Inside the spacecraft, an internal sandwich panel 25 mm thick meets an outer wall edge-on. Its skins are only 0.6 mm, and its core can't hold a thread. The wall must be screwed to that edge and come off again.

The panel's edge stops 12 mm short of the wall's inner face. M5 screws come through the wall on the panel's middle plane and reach 11 mm past that face. From the lowest one, they sit at 0, 25, 50, 80, 150, 250, 350, 470 and 510 mm. Each pulls with up to 1.3 kN at launch. The panel's edge is free from 30 mm below the lowest screw to 660 mm above it.

Design what joins the screws to the panel. Four a year.

The pull has to reach both skins equally, or it would peel one off. A channel over the panel's edge does that. It is milled from 6061-T6 bar, because an extruded slot of this depth can be off by some 0.5 mm in width, more than both glue lines together. Its length of 540 mm leaves 15 mm beyond the end screws, and it is tapped from its back in a jig.

The back is 8 mm thick, for 1.6 diameters of M5 thread. Where the screws are closest, 25 mm apart, it bends between the flanges with about 42 MPa. The slot's floor leaves 4 mm to the panel's edge, so the screw tips, which stand out 3 mm, touch nothing.

The flanges are 2 mm thick. Their tips are bevelled by 1 mm on the inside, which leads the panel in and holds a fillet of glue that eases the load into the thin skins. The slot is 25.3 mm wide, which gives a glue line of 0.15 mm on each side. They overlap the skins by 28 mm. All nine screws together pull with 11.7 kN on 2 x 28 x 540 mm² of glue, or 0.4 MPa on average. Where they are 25 mm apart, each has 2 x 28 x 25 mm² to itself, and the glue carries 0.9 MPa. That is still little for an epoxy.

The part in build123d (millimetres):

```python
"""Short cleat."""

from build123d import *

BED_BOND = 0.15
PANEL = 25  # every sandwich
CLEAT_H = 40
CLEAT_BASE = 8
CLEAT_WALL = 2
CLEAT_END = 15
CLEATS = {"Long cleat": (*range(420, 741, 80), 810, 890, *range(960, 1201, 60), 1270, 1310, 1350, *range(1420, 1861, 40), 1892, 1916, 1940),  # heights of their screws in the spacecraft; the long cleat is another part
          "Short cleat": (2250, 2275, 2300, 2330, 2400, 2500, 2600, 2720, 2760)}  # so close that none is pulled with over 1.3 kN


def channel_section(wall, base, h, bond):
    """It opens toward +y, and takes the internal panel's edge."""
    slot = PANEL + 2 * bond
    with BuildSketch() as section:
        Rectangle(slot + 2 * wall, h, align=(Align.CENTER, Align.MIN))
        with Locations((0, base)):
            Rectangle(slot, h, align=(Align.CENTER, Align.MIN), mode=Mode.SUBTRACT)
        chamfer(vertices().group_by(Axis.Y)[-1].sort_by(Axis.X)[1:3], wall / 2)
    return section.sketch


levels = CLEATS["Short cleat"]

section = channel_section(CLEAT_WALL, CLEAT_BASE, CLEAT_H, BED_BOND).moved(Pos(0, 0, -CLEAT_END))
with BuildPart() as cap:
    extrude(section, levels[-1] - levels[0] + 2 * CLEAT_END)
    with Locations(*[Pos(0, 0, z - levels[0]) * Rot(90, 0, 0) for z in levels]):
        Hole(2.5, CLEAT_BASE)

result = cap.part
```
